The operator feeds a rotary table with this handwheel, which also carries the minute dial. Distances are from the shaft's shoulder, outwards.

- Shaft: 14 mm seat from 0 to 15 mm, with a 5 x 5 x 12 key; full M12 thread from 18 to 38 mm for a 2.5 mm washer and a 14.4 mm nut, 18 mm across flats.
- Behind the shoulder, nuts and a washer up to 32 mm across turn with the shaft. The fixed bearing sleeve ends at -19 mm.
- Dial: 42 mm bore, 86 mm outside, from -18.7 to 5.3 mm. It is turned to set zero, then clamped by a screw pressing inwards.
- 60 N on the grip must give 2.6 N m.
- The grip turns on a screw with 11 mm of M8 thread.
- Upright, the surface below is at least 70 mm from the shaft's axis.
- Wet hands, coolant.
- 400 a year.

The torque fixes the grip's place: 60 N x 44 mm = 2.6 N m. A 114 mm wheel has room for it there and clears the surface below by at least 13 mm.

A dish with a long hub would waste much metal if cut from solid, so it is sand cast in iron, then turned, broached for the key and chromed against coolant.

The hub is 41.96 mm across and carries the dial. It is hollowed to 34 mm to go over the shaft's nuts, which leaves 4 mm of wall for the dial's clamping screw to press on.

The 14 mm bore is 18 mm long, so the M12 nut lands on full thread. The nut's well is 44 mm wide at the bottom, room for a socket. Between well and rim, a flat 13 mm wide takes the grip's M8 thread in a blind hole. The rim is rounded to 8 mm radius for the hand.

CAD program (CadQuery, mm):

```python
"""Handwheel. z = 0 is the hub's inner end, 18 mm behind the shaft's shoulder, and z runs outwards.

SLEEVE_FACE, SEAT_Z (the shoulder), DIAL_Z and HANDWHEEL_Z are measured along the shaft from the middle of its worm.
"""

import math

import cadquery as cq

PITCH = {5: 0.8, 6: 1, 8: 1.25, 10: 1.5, 12: 1.75}
PLAY = 0.04
EDGE = 0.5
TAP_BEYOND = 2
SLEEVE_FACE = 150
SEAT_Z = 169
SEAT_D = 14
KEY_W = 5
KEYWAY_R = 9.3
DIAL_L = 24
DIAL_BORE = 42
DIAL_GAP = 0.3
DIAL_Z = SLEEVE_FACE + DIAL_GAP
HANDWHEEL_Z, HANDWHEEL_D, HANDWHEEL_L, RIM_R = 151, 114, 46, 8
DISH_Z, DISH_D = DIAL_Z + DIAL_L + DIAL_GAP - HANDWHEEL_Z, 76  # the dish backs the blind hole of the grip screw
WELL_Z, WELL_D, WELL_MOUTH, NUT_ROOM_D = 36, 44, 72, 34
CRANK_R, CRANK_ANGLE = 44, 150
SPINDLE_THREAD_L = 11


def core_d(d, pitch=None):
    return round(d - (pitch or PITCH[d]), 1)


def tapped(body, at, d, depth):
    """A blind thread, drilled two pitches deeper than it is tapped."""
    thread = cq.Workplane("XY", origin=at).circle(d / 2).extrude(-depth)
    core = cq.Workplane("XY", origin=at).circle(core_d(d) / 2).extrude(-(depth + 2 * PITCH[d]))
    return body.cut(thread).cut(core)


RIM_IN, RIM_Z = HANDWHEEL_D / 2 - RIM_R, HANDWHEEL_L - RIM_R
HUB_R = (DIAL_BORE - PLAY) / 2
CRANK_AT = (
    CRANK_R * math.cos(math.radians(CRANK_ANGLE)),
    CRANK_R * math.sin(math.radians(CRANK_ANGLE)),
    HANDWHEEL_L,
)

wheel = (
    cq.Workplane("XZ")
    # hub, dish and rim
    .moveTo(HUB_R - EDGE, 0)
    .lineTo(HUB_R, EDGE)
    .lineTo(HUB_R, DISH_Z)
    .lineTo(DISH_D / 2, DISH_Z)
    .lineTo(RIM_IN, RIM_Z - RIM_R)
    .threePointArc((HANDWHEEL_D / 2, RIM_Z), (RIM_IN, HANDWHEEL_L))
    # well, seat and nut room
    .lineTo(WELL_MOUTH / 2, HANDWHEEL_L)
    .lineTo(WELL_D / 2, WELL_Z)
    .lineTo(SEAT_D / 2 + EDGE, WELL_Z)
    .lineTo(SEAT_D / 2, WELL_Z - EDGE)
    .lineTo(SEAT_D / 2, SEAT_Z - HANDWHEEL_Z)
    .lineTo(NUT_ROOM_D / 2, SEAT_Z - HANDWHEEL_Z)
    .lineTo(NUT_ROOM_D / 2, EDGE)
    .lineTo(NUT_ROOM_D / 2 + EDGE, 0)
    .close()
    .revolve(360, (0, 0, 0), (0, 1, 0))
)

keyway = cq.Workplane("XY").box(KEYWAY_R, KEY_W, HANDWHEEL_L, centered=(False, True, False))
wheel = wheel.cut(keyway)
wheel = tapped(wheel, CRANK_AT, 8, SPINDLE_THREAD_L + TAP_BEYOND)

result = wheel
```
